The first turning casting of a wall-mounted welding robot has a flat machined deck on one side, with two grease plugs set flush in it. The casting's turning axis lies level and the deck is square to it, so the deck stands upright. Seen from the turning axis, the deck begins 52 mm off to that side and ends at a radius of about 141 mm; the plugs lie 76 mm off, 40 mm to the left and right. Weld spatter and dust must be kept off them, in every position of a joint that turns by 180 degrees either way, yet the plugs have to be reached for regreasing. Thirty robots are built each year.

The plugs are flush and the deck is flat, so a flat sheet is enough and nothing needs bending. I take 1.9 mm mild steel, laser-cut and painted: hot spatter would mark or melt a plastic cover, and thirty a year pay for no tool.

The outline follows the deck. Its straight edge lies 55 mm off the axis, 3 mm clear of where the machined face begins. The outer edge is an arc of 134 mm radius, about 7 mm inside the casting's rim, so nothing catches when the joint turns. The ends are cut straight at 110 mm to each side, and the corners are rounded by 5 mm.

Four M5 screws hold it, because it stands on edge and turns with the joint. Two sit near the ends of the straight edge and two near the arc, all at least 9 mm from an edge and away from the plugs. With the screws out, both plugs lie open.

The part in FreeCAD (millimetres):

```python
"""Turret cover."""

import FreeCAD as App
import Part
from FreeCAD import Vector

T2 = 1.9
CLEAR = {3: 3.4, 4: 4.5, 5: 5.5, 6: 6.6, 8: 9, 10: 11, 12: 13.5, 16: 17.5, 20: 22}
HEAD = {3: 5.5, 4: 7, 5: 8.5, 6: 10, 8: 13, 10: 16, 12: 18, 16: 24}
FOOT_R = 142
CHEEK = 45
TURRET_COVER_SCREWS = [(-98, -66), (98, -66), (-45, -116), (45, -116)]


def bore(shape, on, points, d, depth):
    """Flat-bottomed holes into the plane's back."""
    holes = [
        Part.makeCylinder(d / 2, depth, Vector(x, y, -depth)).transformed(on.toMatrix())
        for x, y in points
    ]
    return shape.cut(holes)


def clear(shape, on, points, screw, depth, sink=0):
    """Clearance holes, counterbored by sink."""
    shape = bore(shape, on, points, CLEAR[screw], depth)
    if sink:
        shape = bore(shape, on, points, HEAD[screw] + 1.5, sink)
    return shape


def level(z):
    return App.Placement(Vector(0, 0, z), App.Rotation())


cover = Part.makeCylinder(FOOT_R - 8, T2)
cover = cover.common(Part.makeBox(220, FOOT_R, T2, Vector(-110, -CHEEK - 10 - FOOT_R, 0)))
corners = [e for e in cover.Edges if e.BoundBox.ZLength > T2 / 2]
cover = cover.makeFillet(5, corners)
cover = clear(cover, level(T2), TURRET_COVER_SCREWS, 5, T2)

result = cover
Part.show(result)
```
